Each side of a drone stands on one leg, and this part joins the leg's 25 mm tube at right angles to the middle of a 16 mm skid tube that runs on unbroken to both sides. With the skid's axis as datum, the leg tube ends 11 mm above it and has a 3.2 mm cross hole at 28 mm, square to the skid, for a pin that stops it from turning. A 3 g landing brings 193 N up from the skid while the leg leans 23 degrees, on wet and dirty ground; both tubes must be replaceable, and the yearly number is 300.

Two tubes of different size must be held and released, so the part is a split clamp. One 1.5 mm slit runs from the skid bore up through the leg socket. Two M3 bolts, 20 mm to each side of the leg and 17 mm above the skid, close both bores together. They pass through webs 9 mm thick.

The landing force splits into 193 × cos 23° = 178 N along the leg and 75 N across it. The first bears on the socket's floor. The second is held over a socket 31 mm deep. Walls round both tubes are 3 mm, and the skid is gripped over 52 mm.

A 3 mm hole across the socket takes a spring pin, so the leg cannot turn even if the clamp relaxes. Printed PA12 is tough, does not rust, and gives crossing bores, slit and webs in one piece without a mould. The printed walls still need a drop test.

CAD program (CadQuery, mm):

```python
"""Skid tee."""

import cadquery as cq

TUBE_D = 25
EDGE = 0.5  # lead-in and edge break
CLEAR = {2.5: 2.9, 3: 3.4, 4: 4.5}  # clearance holes
SLIT = 1.5
SKID_D = 16
TEE_D, TEE_L, TEE_SOCKET, TEE_H, TEE_FLOOR, TEE_WEB, TEE_BOLT = 22, 52, 31, 42, 11, 9, (20, 17)
CROSS_PIN = 3
TEE_PIN_Z = 28

socket = (
    cq.Workplane("XZ")
    .polyline([
        (0, 0),
        (TEE_D / 2 - 1, 0),
        (TEE_SOCKET / 2, TEE_FLOOR),
        (TEE_SOCKET / 2, TEE_H),
        (0, TEE_H),
    ])
    .close()
    .revolve(360, (0, 0), (0, 1))
)

# webs for the pinch bolts
webs = (
    cq.Workplane("YZ")
    .polyline([
        (-TEE_L / 2, 0),
        (TEE_L / 2, 0),
        (TEE_L / 2, TEE_BOLT[1] + 3),
        (TUBE_D / 2, TEE_H - 4),
        (-TUBE_D / 2, TEE_H - 4),
        (-TEE_L / 2, TEE_BOLT[1] + 3),
    ])
    .close()
    .extrude(TEE_WEB / 2, both=True)
)

skid_bore = cq.Workplane("XZ").circle(SKID_D / 2).extrude(TEE_L, both=True)
slit = cq.Workplane("XY").box(SLIT, TEE_L, TEE_H, centered=(True, True, False))
bolt_holes = (
    cq.Workplane("YZ")
    .pushPoints([(side * TEE_BOLT[0], TEE_BOLT[1]) for side in (1, -1)])
    .circle(CLEAR[3] / 2)
    .extrude(TEE_SOCKET, both=True)
)
pin_hole = cq.Workplane("YZ").center(0, TEE_PIN_Z).circle(CROSS_PIN / 2).extrude(TEE_SOCKET, both=True)

tee = (
    cq.Workplane("XZ")
    .circle(TEE_D / 2)
    .extrude(TEE_L / 2, both=True)
    .union(socket)
    .union(webs)
    .cut(skid_bore)
)
for end in ("<Y", ">Y"):
    tee = tee.faces(end).edges("%CIRCLE").edges(cq.selectors.RadiusNthSelector(0)).chamfer(EDGE)

tee = tee.cut(cq.Workplane("XY", origin=(0, 0, TEE_FLOOR)).circle(TUBE_D / 2).extrude(TEE_H - TEE_FLOOR))
tee = tee.faces(">Z").edges(cq.selectors.RadiusNthSelector(0)).chamfer(EDGE)

result = tee.cut(slit).cut(bolt_holes).cut(pin_hole)
```
